The console's sun and dust hood swings on two friction hinges that hold it at any angle, with 15 Nm each. They are screwed to thin sheet, 2 mm thick, aluminium on the hood and steel on the console, and would buckle it. Design a backing piece that goes behind the sheet; the same one serves both sides.

From the middle between the hinges, M5 screws pass the sheet at 180 and 220 to the left and right, all on one line. Each hinge's leaf is 60 wide. A wall runs parallel to the line of screws, 21 from it, and the sheet is at least 610 long. Two per machine makes 60 a year.

Two hinges put 30 Nm into the sheet. Through their leaves alone, 120 mm in all, that is 250 Nmm per mm, and 2 mm sheet would see 375 MPa. One bar behind both hinges spreads it over 456 mm: 66 Nmm per mm and about 99 MPa at best. So I join the hinges with a single bar and don't use two pads.

It is 25 x 5 flat bar in S235, sawn to 456. The width leaves 8.5 to the wall, and the length runs 8 past the outer screws' centres. Four 5.5 holes on the middle line let the M5 screws through. The bar is symmetrical, so it fits either way round on hood or console.

The model, in CadQuery:

```python
"""Hinge bar. It spreads both hinges' torque over the sheet, and hangs from z = 0."""

import cadquery as cq

CLEAR = {4: 4.5, 5: 5.5, 6: 6.6, 8: 9, 10: 11, 12: 13.5, 16: 17.5, 20: 22}


def both(offset, centre=0):
    return centre - offset, centre + offset


def grid(us, vs):
    return [(u, v) for u in us for v in vs]


HINGE_X = both(200)
HINGE_SCREWS = grid(both(20), [24])
LEAF_SCREWS = [(x + u, v) for x in HINGE_X for u, v in HINGE_SCREWS]
HINGE_BAR = (456, 25, 5)


length, width, thick = HINGE_BAR
result = (
    cq.Workplane("XY", origin=(0, 0, -thick))
    .box(length, width, thick, centered=(True, True, False))
    .faces(">Z")
    .workplane(origin=(0, 0, 0))
    .pushPoints([(x, 0) for x, _ in LEAF_SCREWS])
    .hole(CLEAR[5])
)
```
